This is the fixed foot on which a water cannon slews. Heights are from its bottom face. Below is a DN100 PN16 pipe flange: 220 mm across, eight M16 on a 180 mm circle, bore 106 mm. Above, a housing turns on two 75 × 95 × 10 mm bearings: the first starts at 114 mm, the second ends at 184 mm. A worm wheel and a stop ring between them are keyed to the foot by a 6 × 4 × 45 mm key. Its middle is at 148 mm and it faces forward, as the stop ring sets the slewing limits from it. The housing's 75 mm sealing bore surrounds the foot from about 196 to 219 mm. The waterway there is 64 mm. Water at 14 bar lifts the housing off with 6.2 kN, and the jet bends the foot with 500 N m at 114 mm. Two M10 × 1 spray nozzles must point forward, 45 degrees either side. 100 a year.

The foot is a flange, a cone and a hollow spigot in one. A sand casting in A356 gives that shape with its tapering waterway from one core, and it is then turned all over.

The bore narrows from 106 to 64 mm within the first 50 mm. The flange is 18 mm thick, with an O-ring groove underneath. The cone leaves room for the M16 heads and has the metal for the two spray ports.

On the spigot only the first bearing's seat is a press fit; everything after it slides on. A circlip groove above the second bearing takes the 6.2 kN lift: over its 1.35 mm step that is 20 MPa. Two O-ring grooves follow. They leave a 2.4 mm wall, which 14 bar loads with 18 MPa. At the root the 75 by 64 mm tube sees 500 N m, or 26 MPa.

CAD program (CadQuery, mm):

```python
"""Monitor base."""

from math import cos, radians, sin
import cadquery as cq

FACE_GROOVE = (4, 2.4)  # ISO 3601 groove for a 3 mm cord
PIPE_Z = 455
PIPE_D = 114.3
PIPE_WALL = 4
PIPE_BEND = 102
FLANGE_D, FLANGE_PCD, FLANGE_T, FLANGE_RING = 220, 180, 20, 118  # EN 1092-1 DN100 PN16
FLANGE_Z = PIPE_Z + PIPE_BEND + FLANGE_T
SLEW_Z = 691
WATERWAY, NECK_D, BASE_T = 64, 86, 18
SWIVEL_L = 105
SWIVEL_BEARING = (75, 95, 10, 81)
SWIVEL_SPAN = 70
SWIVEL_KEY, SWIVEL_KEYWAY, SWIVEL_KEY_AT = (6, 4, 45), (2.5, 1.7), 34  # DIN 6885-3
SWIVEL_RINGS_AT = (85, 94)
LAND_GAP = 0.15
RING_GROOVE = (4.7, 3.05)  # ISO 3601 groove for a moving 3.55 mm cord
PRESS, SLIP = 0.01, 0.02  # on the radius: a bearing seat's interference (k6, N7), and a slip fit's play

SEAT_R, SPIGOT_END, CLIP_T = SWIVEL_BEARING[0] / 2, SWIVEL_L - 2, 2.5
CLIP_END = SWIVEL_SPAN + CLIP_T + 0.15


def groove(land, floor, z, width):
    return [(land, z), (floor, z), (floor, z + width), (land, z + width)]


def spigot(z):
    # A swivel's inner half from its neck on, with the first bearing at z: its press seat, a slip seat for all that follows, circlip groove, two seals
    land = SEAT_R - LAND_GAP
    half = [
        (NECK_D / 2, -2),
        (SEAT_R + 3, -2),
        (SEAT_R + 3, 0),
        (SEAT_R + PRESS, 0),
        (SEAT_R + PRESS, SWIVEL_BEARING[2] - 1),
        (SEAT_R - SLIP, SWIVEL_BEARING[2]),
        (SEAT_R - SLIP, SWIVEL_SPAN),
        (36, SWIVEL_SPAN),
        (36, CLIP_END),
        (land, CLIP_END),
        *[p for at in SWIVEL_RINGS_AT for p in groove(land, SEAT_R - RING_GROOVE[1], at, RING_GROOVE[0])],
        (land, SPIGOT_END - 1),
        (land - 1, SPIGOT_END),
        (WATERWAY / 2, SPIGOT_END),
    ]
    return [(x, y + z) for x, y in half]


BASE_H = SLEW_Z - FLANGE_Z
BASE_NECK = [(62, BASE_T), (NECK_D / 2 + 1.5, BASE_T + 26)]
BASE_BORE = [(WATERWAY / 2, 50), (PIPE_D / 2 - PIPE_WALL, 0)]
FLANGE_RIM = [
    (FLANGE_D / 2 - 1, 0),
    (FLANGE_D / 2, 1),
    (FLANGE_D / 2, BASE_T - 1),
    (FLANGE_D / 2 - 1, BASE_T),
]
MONITOR_BASE = [*FLANGE_RIM, *BASE_NECK, *spigot(BASE_H), *BASE_BORE]
MIST_SEAT = (56.6, 0, BASE_T + 8)  # on the cone; +x is forward
MIST_TILT, MIST_DEPTH = radians(56), 17

base = cq.Workplane("XZ").polyline(MONITOR_BASE).close().revolve(360, (0, 0), (0, 1))

face_groove = (
    cq.Workplane("XY")
    .circle(FLANGE_RING / 2 + FACE_GROOVE[0] / 2)
    .circle(FLANGE_RING / 2 - FACE_GROOVE[0] / 2)
    .extrude(FACE_GROOVE[1])
)
bolt_holes = cq.Workplane("XY").polarArray(FLANGE_PCD / 2, 22.5, 360, 8).circle(18 / 2).extrude(BASE_T)
keyway = (
    cq.Workplane("YZ", origin=(SEAT_R - SWIVEL_KEYWAY[0], 0, BASE_H + SWIVEL_KEY_AT))
    .slot2D(SWIVEL_KEY[2], SWIVEL_KEY[0], 90)
    .extrude(5)
)
base = base.cut(face_groove).cut(bolt_holes).cut(keyway)

mist_port = (
    cq.Workplane(cq.Plane(origin=MIST_SEAT, xDir=(0, 1, 0), normal=(sin(MIST_TILT), 0, cos(MIST_TILT))))
    .workplane(offset=-MIST_DEPTH)
    .circle(10 / 2)
    .extrude(MIST_DEPTH + 1)
)  # M10 x 1
for angle in (-45, 45):
    base = base.cut(mist_port.rotate((0, 0, 0), (0, 0, 1), angle))

result = base
```
